If a painting robot's elbow runs past its range at full speed, a pad on the lower arm strikes one of two end stops, and this is the core of each: it stands in a boss of the elbow housing and carries a bought polyurethane bush, made for a 25 mm pin, 45 mm outside and 24 mm long. Measured from the boss's face, the pad meets the bush from 5 to 24 mm out, with an estimated 30 kN square to the pin; the boss is of heat-treated cast aluminium that may bear 170 MPa, is 50 mm deep, and must stay closed at the back. A fitter must be able to draw a struck pin from the front and fit a new one, and we need 400 a year.

The force acts 14.5 mm out, so the pin bends with 30 x 14.5 = 435 N m. At 25 mm across that is 284 MPa. 42CrMo4, turned, hardened to 40 HRC and ground, yields at 1,100 MPa, so the aluminium sets the length.

With a seat 46 mm deep and a plain round pin, the edge of the hole bears 30,000 / (25 x 46) x (4 + 6 x 14.5 / 46) = 154 MPa. At 30 mm it would bear 276, which is too much. The 46 mm also leave 4 mm of metal at the back of the boss. With the 24 mm for the bush, the pin is 70 mm long.

It is ground to 25.03 mm for a press fit in a 25 mm hole, and chamfered by 1 mm at both ends, so it starts straight. But a plain pin shuts in the air of a 46 mm deep closed hole and leaves it only the ring round the chamfer, less than 1/500 of its room, so the air can push the pin back or crack the 4 mm of metal behind it. So the pin has a flat 0.5 mm deep along one side, from the inner end to 50 mm, which lets the air out in front of the boss and ends 1 mm short of the pad. The fitter turns the pin so that the flat's face lies parallel to the pad's force: there it takes only 0.5 mm off the 25 mm that bear, and the edge of the hole bears 30,000 / (24.5 x 46) x (4 + 6 x 14.5 / 46) = 157 MPa, still within its 170.

An M10 thread in the outer end takes a puller. Its drilled hole stops 6 mm short of the seat, where the bending is greatest.

CAD program (build123d, mm):

```python
"""Elbow pin. Its inner end is at z = 0, the boss's face at z = 46, and the outer end points to +z."""

import math
from typing import NamedTuple
from build123d import *

PIN_TIGHT = 0.03  # a stop pin is so much larger than its seat
PITCH = {2: 0.4, 3: 0.5, 4: 0.7, 5: 0.8, 6: 1, 8: 1.25, 10: 1.5, 12: 1.75}
TAP_DRILL = {2: 1.6, 3: 2.5, 4: 3.3, 5: 4.2, 6: 5, 8: 6.8, 10: 8.5, 12: 10.2}
POINT = 140  # drill point
ADD = Mode.ADD
CUT = Mode.SUBTRACT


def xyz(axis, level, spot=(0, 0)):
    """The point at that level along an axis; a spot is (y, z) on X, (x, z) on Y and (x, y) on Z."""
    u, v = spot[:2]
    return Vector({"X": (level, u, v), "Y": (u, level, v), "Z": (u, v, level)}[axis[-1]])


def way(side):
    return xyz(side, -1 if side[0] == "-" else 1)


def facing(side, level, spot=(0, 0), turn=0):
    """A place whose z points to that side."""
    return Plane(xyz(side, level, spot), xyz(side, 0, (1, 0)), way(side)).location * Rot(0, 0, turn)


def polar(r, angle, centre=(0, 0)):
    return centre[0] + r * math.cos(math.radians(angle)), centre[1] + r * math.sin(math.radians(angle))


def corners(points, closed=True):
    """Each corner as (in, middle of its arc or None, out). A third number rounds a corner; a negative one chamfers it."""
    out = []
    for k, p in enumerate(points):
        here, size = Vector(p[:2]), p[2] if len(p) > 2 else 0
        if not size or not closed and k in (0, len(points) - 1):
            out.append((here, None, here))
            continue
        a, b = ((Vector(q[:2]) - here).normalized() for q in (points[k - 1], points[(k + 1) % len(points)]))
        half = math.radians(a.get_angle(b)) / 2
        back = size / math.tan(half) if size > 0 else -size
        middle = here + (a + b).normalized() * (size / math.sin(half) - size) if size > 0 else None
        out.append((here + a * back, middle, here + b * back))
    return out


def sketch(points, place=lambda p: p):
    """A flat face inside these corners."""
    edges, marks = [], corners(points)
    for (a, middle, b), (after, _, _) in zip(marks, marks[1:] + marks[:1]):
        if middle is not None:
            edges.append(Edge.make_three_point_arc(place(a), place(middle), place(b)))
        elif (a - b).length > 1e-6:
            edges.append(Edge.make_line(place(a), place(b)))
        if (b - after).length > 1e-6:
            edges.append(Edge.make_line(place(b), place(after)))
    return Face(Wire(edges))


def turned(axis, profile, centre=(0, 0), mode=ADD, side=1):
    """Revolves a profile of (diameter, level), drawn on that side, about an axis."""
    half = [(p[0] / 2, *p[1:]) for p in profile]
    face = sketch(half, lambda p: xyz(axis, p.Y, (centre[0] + side * p.X, centre[1])))
    return revolve(face, Axis(xyz(axis, 0, centre), way(axis)), mode=mode)


def cone_tip(d, angle=POINT):
    return d / 2 / math.tan(math.radians(angle / 2))


class Holes(NamedTuple):
    """A pattern of holes that start at a level and run in from a side. kind: drill, ream or tap; head: counterbore (d, depth)."""

    side: str
    level: float
    spots: list
    d: float
    depth: float
    kind: str = "drill"
    through: bool = True
    head: tuple = (0, 0)

    @property
    def drilled(self):
        """Depth of the drill's full diameter."""
        return self.depth + (0 if self.through else {"drill": 0, "ream": 1, "tap": 3 * PITCH.get(self.d, 1.5)}[self.kind])

    @property
    def drill(self):
        return {"drill": self.d, "ream": round(self.d - 0.2, 2), "tap": TAP_DRILL.get(self.d, self.d - 1.5)}[self.kind]

    def seats(self, lift=0):
        """Where the screws' heads bear."""
        return [facing(self.side, self.level, s) * Pos(0, 0, lift - self.head[1]) for s in self.spots]

    def threads(self):
        ends = [(p.position, (p * Pos(0, 0, self.head[1] - self.depth)).position) for p in self.seats()]
        return [{"male": False, "d": self.d, "pitch": PITCH[self.d], "from": list(a), "to": list(b)} for a, b in ends]


def tapped(side, level, spots, m, depth, through=False):
    return Holes(side, level, spots, m, depth, "tap", through)


def drill(*patterns):
    tools = []
    for h in patterns:
        profile = [(0, 0), *([(h.head[0], 0), (h.head[0], -h.head[1])] if h.head[1] else []), (h.d, -h.head[1]), (h.d, -h.depth)]
        if h.drilled > h.depth:
            profile += [(h.drill, -h.depth), (h.drill, -h.drilled)]
        profile.append((0, -h.drilled - (0 if h.through else cone_tip(h.drill))))
        tool = Solid.revolve(sketch([(d / 2, z) for d, z in profile], lambda p: Vector(p.X, 0, p.Y)), 360, Axis.Z)
        tools += [facing(h.side, h.level, s) * tool for s in h.spots]
    add(tools, mode=CUT)


class Stop(NamedTuple):
    """An end stop: a pressed pin of 42CrMo4 at 40 HRC, which yields at 1100 MPa, in a polyurethane sleeve. A solid, flat pad of the lower arm strikes the sleeve squarely."""

    pin: float
    depth: float  # of its seat
    sleeve: float
    boss: float
    pad: tuple  # where the pad meets the sleeve: along the arm from the joint, and across it

    def spots(self, first, last, centre=(0, 0)):
        """The two pins, for an arm whose range runs from the angle first up to last."""
        along, across = self.pad[0], self.pad[1] + self.sleeve / 2
        beside = math.degrees(math.atan2(across, along)) + OVERRUN
        return [polar(math.hypot(along, across), angle, centre) for angle in (first - beside, last + beside)]


STOP_H = 24
OVERRUN = 3
J3_STOP = Stop(25, 46, 45, 44, (85, 78))
VENT, VENT_END = 0.5, J3_STOP.depth + 4  # depth of the flat that lets the air out of the closed seat, and its end, outside the boss and short of the pad


def pin_outside(d, length):
    return [(d + PIN_TIGHT, length, -1), (d + PIN_TIGHT, 0, -1)]


def puller_tap(level):
    """A pin that was struck at speed is drawn out and changed."""
    return tapped("+Z", level, [(0, 0)], 10, 12)


d = J3_STOP.pin
length = J3_STOP.depth + STOP_H

with BuildPart() as pin:
    turned("Z", pin_outside(d, length) + [(0, 0), (0, length)])
    drill(puller_tap(length))
    with Locations((d / 2 - VENT, 0, -1)):  # the vent flat; it is fitted with its face parallel to the pad's force
        Box(d, d, VENT_END + 1, align=(Align.MIN, Align.CENTER, Align.MIN), mode=CUT)

result = pin.part
```
